What we need is the working end of a laboratory homogenizer: the piece that spins inside a slotted tube, flings the sample out through the slots and shears it on the way. Heights are from the tube's open end.

The tube is bored to 10 mm and has ten slots, 1.2 mm wide, from 2.0 to 7.5 mm. A bush closes the bore at 17.8 mm, and the piece must not rub on it. A 5.98 mm shaft comes down through the bush to a shoulder at 15.3 mm. From there an M4 x 0.7 stud reaches down to 8.8 mm.

Speed is 35,000 rpm, and the rim must reach at least 15 m/s. The piece may not stand out of the tube. A jam brings 0.34 N·m. It is in the sample, and is sterilised in steam at 121 °C. 5,000 a year.

A 9.5 mm rotor runs at 17.4 m/s and leaves a 0.25 mm gap to the bore, where the sample is sheared. A slot 4.5 mm wide and 8 mm deep, milled across the turned blank, leaves two prongs with sharp edges. They stand from 0.8 to 8.8 mm and so sweep the full length of the tube's slots.

The tip is 16.5 mm long and ends 0.5 mm below the bush. A 6 mm counterbore, 2 mm deep, fits over the shaft's end and centres the tip, which a thread alone would not do well enough at this speed. The M4 thread fills the 6.5 mm between the counterbore and the prongs.

At full speed each prong, just under 1 g, pulls outward with about 42 N. That bends its root to roughly 40 MPa, well within 316L. The same steel stands sample and steam, and is passivated after machining.

The model, in OpenSCAD:

```openscad
// Rotor tip. z = 0 is at the prongs' free ends, 0.8 mm above the tube's open end.

$fn = 96;

ROTOR_D = 9.5;
ROTOR_L = 16.5;
PRONG_L = 8;
PRONG_GAP = 4.5;
STUD_D = 4;
ROD_SEAT = 6;
ROD_SEAT_L = 2;
ROTOR = [[ROTOR_D - 0.4, 0], [ROTOR_D, 0.2], [ROTOR_D, ROTOR_L - 0.3], [ROTOR_D - 0.6, ROTOR_L]];
eps = 0.01;

// A round piece about z from its outline of [diameter, z] points.
module turned(outside) {
    rotate_extrude()
        polygon([
            [0, outside[0][1]],
            for (p = outside) [p[0] / 2, p[1]],
            [0, outside[len(outside) - 1][1]]
        ]);
}

seat = ROTOR_L - ROD_SEAT_L;

difference() {
    turned(ROTOR);

    translate([0, 0, -eps])
        cylinder(d = STUD_D, h = ROTOR_L + 2 * eps);
    translate([0, 0, seat])
        cylinder(d = ROD_SEAT, h = ROD_SEAT_L + eps);

    // leaves two prongs with sharp shearing edges
    translate([-(ROTOR_D + 1) / 2, -PRONG_GAP / 2, -eps])
        cube([ROTOR_D + 1, PRONG_GAP, PRONG_L + eps]);
}
```
